If a winder's traverse misses its home signal, the carriage runs on until something stops it. These buffers are that something.

- Two at each end of the travel, one on each of two fixed guide rods of 12 mm.
- Each lies against a steel end plate. The carriage must first touch it 24 mm from that plate.
- The carriage face has a 21 mm ball bush round each rod, in a seat that opens to 22 mm at most. At each plate a fixed bearing flange begins 14 mm from one rod's centre. At the left plate, screw heads on the carriage meet that flange once the buffers have given 3.25 mm.
- The buffer must stay at its plate without any fastener.
- The carriage arrives at up to 120 mm/s, and the drive can push with 800 N, shared by two buffers.
- Some bearing grease is about.
- 2,000 a year.

Each buffer takes 400 N and has to give without marking the carriage. A plain sleeve of polyurethane does this, and it stands grease well. It is sawn from tube, so it needs no mould.

The length is 24 mm, the distance at which the carriage must touch. The bore is 11.7 mm, 0.3 less than the rod, so the sleeve grips and stays at its plate. The outside is 25 mm. That reaches past the 22 mm mouth of the bush seat, so the carriage body takes part of the blow and not the bush alone. It also stays 1.5 mm clear of the bearing flange, 14 mm from the rod's centre.

The section is π/4 × (25² − 11.7²) = 383 mm², so 400 N presses with about 1 MPa. The polyurethane must be of 90 Shore A. Its modulus is then about 20 MPa, and the sleeve gives 24 × 1.04 / 20 = 1.25 mm, which leaves 2 mm for the blow before the screw heads meet the flange. At 70 Shore A, with about 5.5 MPa, it would give 4.5 mm, and they would strike.

The model, in build123d:

```python
"""Buffer."""

from functools import cache
from build123d import *

PLATE_T = 10
LEFT_X = 75
LEFT_IN = LEFT_X + PLATE_T
TRAVEL = (-5, 130)
ROD_D = 12
CARRIAGE_X = 114
BUFFER_D, BUFFER_BORE, BUFFER_L = 25, ROD_D - 0.3, CARRIAGE_X + TRAVEL[0] - LEFT_IN


def turned(*steps, bore=0, start=0):
    """Half section about z: each step is (diameter, length), or (diameter, diameter, length) for a cone."""
    line, z = [(bore / 2, start)], start
    for *d, length in steps:
        line += [(d[0] / 2, z), (d[-1] / 2, z + length)]
        z += length
    with BuildSketch(Plane.XZ) as section:
        Polygon(*dict.fromkeys([*line, (bore / 2, z)]), align=None)
    return section.sketch


@cache
def make_buffer():
    with BuildPart() as buffer:
        revolve(turned((BUFFER_D, BUFFER_L), bore=BUFFER_BORE))
    return buffer.part


result = make_buffer()
```
